Needed: 800 a year, four to an aircraft, to steer a 10 kg battery pack as it is lowered into its cage by hand and to keep it from shifting in flight.

- Datum: the inner face of the cage wall, on the line of the fixing holes, at the middle of the pack. The wall is 3 mm thick.
- The pack's side stands 15 mm from the wall. The pack is 104 mm long fore and aft. Leave 1 mm of play all round.
- The wall has 4.5 mm holes 36 mm to each side of the middle.
- At one of the four places an index plunger with an M10 × 1 body comes through the middle of the wall and must be held here.
- The pack's cap is 3 mm wider on each side. Its underside comes down to 20 mm above the hole line.
- Cross walls limit the length to 135 mm.
- The pack may push with 100 N, and slides past at every change. Water gets in.

A pack that is dropped in by hand wants a slippery guide that does not mark it, so this is acetal, milled from strip. No mould is needed for so plain a shape.

The body is 14 mm thick, which leaves the 1 mm of play in front of the pack. Two lips, 106 mm apart and 8 mm high, reach 7 mm past the pack's corners and hold it fore and aft. Over the top 10.4 mm, face and lips open by 6 mm at 30°, so the pack may arrive several millimetres off and still find its way. The block ends 18 mm above the hole line, 2 mm under the cap.

Screws from outside the wall enter two M4 threads, 72 mm apart. A threaded 10 mm hole in the middle takes the plunger. All four guides have it, though only one uses it, so there is one part to make and stock.

CAD program (build123d, mm):

```python
"""Battery guide. Its back lies on z = 0 and +y is up; the two lips hold the battery fore and aft."""

import math
from build123d import *

CAGE_X = 100
LATCH_D = 10
GUIDE_EDGES = (-11, 18)
GUIDE_LENGTH = 122
GUIDE_LIP = 8
GUIDE_SCREW = 36
FUNNEL, FUNNEL_ANGLE = 6, 30  # lead-in of a guide's face and lips
BATTERY = (170, 104, 232)
BATTERY_PLAY = 1
UP = (Align.CENTER, Align.CENTER, Align.MIN)
CUT = Mode.SUBTRACT


def drilled(d, length):
    """Holes through length, centred on the current places."""
    Cylinder(d / 2, length, mode=CUT)


GUIDE_T, GUIDE_GAP = CAGE_X - BATTERY[0] / 2 - BATTERY_PLAY, BATTERY[1] + 2 * BATTERY_PLAY

low, high = GUIDE_EDGES
with BuildPart() as guide:
    with Locations((0, (low + high) / 2)):
        Box(GUIDE_LENGTH, high - low, GUIDE_T + GUIDE_LIP, align=UP)
        with Locations((0, 0, GUIDE_T)):
            Box(GUIDE_GAP, high - low, GUIDE_LIP, align=UP, mode=CUT)
    for y, flare in ((high - FUNNEL / math.tan(math.radians(FUNNEL_ANGLE)), 0), (high, FUNNEL)):
        with BuildSketch(Plane.XZ.offset(-y)):
            with Locations((0, GUIDE_T + GUIDE_LIP)):
                RectangleRounded(GUIDE_GAP + 2 * flare, 2 * (GUIDE_LIP + flare), flare + 0.2)
    loft(ruled=True, mode=CUT)
    with GridLocations(2 * GUIDE_SCREW, 0, 2, 1):
        drilled(4, 50)
    drilled(LATCH_D, 50)

result = guide.part
```
